- Joins a solenoid to the end of a pneumatic control valve and turns its signal into a push on the spool. Datum: the block's end face, on the spool's axis; y up, z outward.
- Block end: 34 wide, y −24 to 22. M3 threads at (7, 15) and (−7, −18) also hold a steel plate over the housing's outer end.
- Supply air, to 8 bar, arrives at (0, −15) under a 6 mm face seal.
- Piston 19.7 × 7 with a ring for a 20 bore, travel 4.5. Air behind it must escape.
- Solenoid tube: 12.9 flange, 2 thick, on a 10 × 1.5 O-ring. Its 8 mm plunger shuts a nozzle and lifts 1.4.
- Hand override: a 5.8 spindle from the top, turning 90 degrees with a stop lug, its axis 1.5 inward of the nozzle's tip.
- 6,000 a year; damp.

So many bores and bosses in a small block call for a moulding; glass-filled PA6 keeps the seal bores stiff. It is 29 mm long and cored from both ends, leaving 2.5 mm outer walls and a 4 mm bulkhead.

The piston's bore is 12.5 mm deep: 7 for the piston, 4.5 for travel and 1 spare. On the bulkhead's other side the nozzle stands 2.7 mm high with a 1.2 mm hole, inside the plunger's room.

Two air ways run across the mould's pull, from supply to nozzle and from plunger room to piston. Slides that thin and long would bend, so these are drilled at 1.6 mm and tapped M2 at the mouth for sealed plugs.

A slot in the inner face lets out the air behind the piston. The override's bore has a rib round it, a pocket that gives its lug a quarter turn, and a cross hole for a keeper pin.

CAD program (build123d, mm):

```python
"""Pilot housing."""

import math
from typing import NamedTuple
from build123d import *

LEFT = (-1, 0, 0)
BACK = (0, 1, 0)
FRONT = (0, -1, 0)
UP = (0, 0, 1)
DOWN = (0, 0, -1)
ON_BASE = (Align.CENTER, Align.CENTER, Align.MIN)
M2 = (2, 0.4)
LEAD_IN, LEAD_ANGLE = 0.4, 30  # on the edges that O-rings pass


class Holes(NamedTuple):
    """Like holes: their mouths, the way in, their size, and any thread or countersink."""
    at: list
    along: tuple
    d: float
    depth: float
    thread: tuple = ()
    thread_depth: float = 0
    sink: float = 0


def slope(angle):
    return math.tan(math.radians(angle))


def corners(x, y):
    return [(x, y), (-x, y), (-x, -y), (x, -y)]


def axial(d, z0, z1, *thread):
    return Holes([(0, 0, z0)], UP if z1 > z0 else DOWN, d, abs(z1 - z0), *thread)


BLOCK_W = 34
BLOCK_TOP = 22
BLOCK_BOTTOM = -24
BLOCK_EDGE = 1.5
PILOT_L = 29
PILOT_SCREWS = [(7, 15), (-7, -18)]
FEED_Z = -15
PILOT_BORE = 20
BULKHEAD, NOZZLE_Z, PLUNGER_ROOM, TUBE_SEAT = (12.5, 16.5), 19.2, 9.5, (13, 3.2)
VENT_DEPTH = 1
PILOT_WALL, PILOT_BOSS_R = 2.5, 4.7
PLUNGER_LIFT = 1.4
OVERRIDE_D = 6
OVERRIDE_R = 2.9
BUTTON_D = 8.5
BUTTON_H = 6
OVERRIDE_Z = NOZZLE_Z + PLUNGER_LIFT - OVERRIDE_R  # turned on, it holds the plunger on the vent seat
OVERRIDE_AT = Pos(Z=OVERRIDE_Z) * Rot(X=-90)
POINTER_R, POINTER_W, POCKET_FLOOR = 5, 2, BLOCK_TOP - 2.2  # a lug under the button stops it at off and on
KEEPER = Holes([(-OVERRIDE_R, 15, 24.5)], DOWN, 1.5, 10)
OVERRIDE_BORE = Holes([(0, POCKET_FLOOR, OVERRIDE_Z)], FRONT, OVERRIDE_D, POCKET_FLOOR - 2)
WAY_MOUTH = Holes([(0, BLOCK_BOTTOM, sum(BULKHEAD) / 2)], BACK, 2.5, PILOT_WALL)
CROSS_WAYS = [Holes([(0, BLOCK_BOTTOM + PILOT_WALL, sum(BULKHEAD) / 2)], BACK, 1.6, 21.7, M2, 5.2),  # feed to nozzle
              Holes([(BLOCK_W / 2, 0, 17.5)], LEFT, 1.6, 13, M2, 5.2)]  # plunger room to piston
PILOT_WAYS = [Holes([(0, FEED_Z, 0)], UP, 1.5, sum(BULKHEAD) / 2), axial(1.2, NOZZLE_Z, sum(BULKHEAD) / 2),
              Holes([(6.5, 0, BULKHEAD[0])], UP, 1.5, 5)]


def outline(points):
    """A face through the points (u, v) or (u, v, corner radius)."""
    clockwise = sum(a[0] * b[1] - b[0] * a[1] for a, b in zip(points, points[1:] + points[:1])) < 0
    with BuildSketch() as sketch:
        with BuildLine():
            Polyline(*[p[:2] for p in (points[::-1] if clockwise else points)], close=True)
        make_face()
        for u, v, radius in (p for p in points if len(p) == 3):
            fillet(sketch.vertices().sort_by_distance((u, v, 0))[0], radius)
    return sketch.face()


def spun(profile, plane=Plane.XZ):
    """A profile (radius, height) revolved about the plane's second axis."""
    return Solid.revolve(plane * outline(profile), 360, Axis(plane.origin, plane.y_dir))


def post(d, z0, z1, draft=0):
    """A round boss or core of diameter d at z0, which widens by its draft toward z1."""
    return spun([(0, z0), (d / 2, z0), (d / 2 + abs(z1 - z0) * slope(draft), z1), (0, z1)])


def facing(at, way):
    return Plane(at, z_dir=way).location


def drill(*groups):
    for holes in groups:
        with Locations(*[facing(at, holes.along) for at in holes.at]):
            Cylinder(holes.d / 2, holes.depth, align=ON_BASE, mode=Mode.SUBTRACT)
            if holes.thread:
                Cylinder(holes.thread[0] / 2, holes.thread_depth, align=ON_BASE, mode=Mode.SUBTRACT)
            if holes.sink:
                Cone(holes.sink / 2, 0, holes.sink / 2, align=ON_BASE, mode=Mode.SUBTRACT)


def both_ways(half):
    return [*half, *[(p[0], -p[1], *p[2:]) for p in half[::-1]]]


def block_section(inset=0):
    w, top, bottom = BLOCK_W / 2 - inset, BLOCK_TOP - inset, BLOCK_BOTTOM + inset
    return [(x, y, BLOCK_EDGE) for x, y in ((w, bottom), (w, top), (-w, top), (-w, bottom))]


def pointer_pocket(depth):
    """The mouth of the override's bore, with a quarter turn of room for its lug."""
    with BuildPart() as pocket:
        with BuildSketch(Plane.XY.offset(POCKET_FLOOR)):
            Circle(POINTER_R + 0.2)
            with Locations((-POINTER_W / 2, POINTER_W / 2)):
                Rectangle(BUTTON_D, BUTTON_D, align=(Align.MIN, Align.MAX), mode=Mode.INTERSECT)
            Circle(OVERRIDE_D / 2 + LEAD_IN)
        extrude(amount=depth)
        add(post(OVERRIDE_D - 2 * LEAD_IN, POCKET_FLOOR - 2 * LEAD_IN / slope(LEAD_ANGLE), POCKET_FLOOR, LEAD_ANGLE))
    return OVERRIDE_AT * pocket.part


def pilot_coring(z, floor, bore, air_way):
    """The room that is left between the walls, the hub round a bore, the screw bosses and an air way."""
    way = UP if floor > z else DOWN
    with BuildPart() as room:
        extrude(Pos(Z=z) * outline(block_section(PILOT_WALL)), abs(floor - z), way, taper=1)
        extrude(Pos(Z=floor) * outline(air_way), -abs(floor - z), way, taper=1, mode=Mode.SUBTRACT)
        add(post(bore + 2 * PILOT_WALL, z, floor, 1), mode=Mode.SUBTRACT)
        with Locations(*PILOT_SCREWS):
            add(post(2 * PILOT_BOSS_R, z, floor, 1), mode=Mode.SUBTRACT)
    return room.part


def pilot_moulding():
    """From the spool body's end along +z: piston room, bulkhead, nozzle and plunger room; cored from both ends."""
    with BuildPart() as housing:
        extrude(outline(block_section()), PILOT_L, dir=UP, taper=0.5)
        add(pilot_coring(0, BULKHEAD[0], PILOT_BORE, [(x, FEED_Z + y, 3) for x, y in corners(3.4, 3.4)]), mode=Mode.SUBTRACT)
        add(pilot_coring(PILOT_L, BULKHEAD[1], TUBE_SEAT[0] - 2, both_ways([(0, 2.1), (BLOCK_W, 2.1)])), mode=Mode.SUBTRACT)
        with BuildSketch(Plane.XY.offset(BULKHEAD[1])):  # rib that carries the override
            with Locations((0, 13.5)):
                Rectangle(OVERRIDE_D + 3.6, 14)
        extrude(amount=KEEPER.at[0][2] - BULKHEAD[1], taper=1)
        add([post(PILOT_BORE - 0.1, BULKHEAD[0], 0, 0.5), post(PILOT_BORE, 1.5, 0, 20), Pos(0, FEED_Z) * post(2.6, BULKHEAD[0] - 1, 0, 0.6)], mode=Mode.SUBTRACT)
        add(spun([(0, NOZZLE_Z), (1.2, NOZZLE_Z), (1.7, BULKHEAD[1]), (PLUNGER_ROOM / 2, BULKHEAD[1]),
                  (PLUNGER_ROOM / 2 + 0.15, PILOT_L - TUBE_SEAT[1]), (TUBE_SEAT[0] / 2, PILOT_L - TUBE_SEAT[1]),
                  (TUBE_SEAT[0] / 2 + 0.05, PILOT_L), (0, PILOT_L)]), mode=Mode.SUBTRACT)
        with Locations(*PILOT_SCREWS):
            add(post(3.2, 0, PILOT_L, 0.5), mode=Mode.SUBTRACT)
        with Locations((5.5, BLOCK_BOTTOM / 2 - 2)):  # vents the back of the piston
            Box(1.5, -BLOCK_BOTTOM, VENT_DEPTH, align=ON_BASE, mode=Mode.SUBTRACT)
        add(pointer_pocket(BUTTON_H), mode=Mode.SUBTRACT)
    return housing.part


with BuildPart() as housing:
    add(pilot_moulding())
    drill(OVERRIDE_BORE, KEEPER, WAY_MOUTH, *CROSS_WAYS, *PILOT_WAYS)

result = housing.part
```
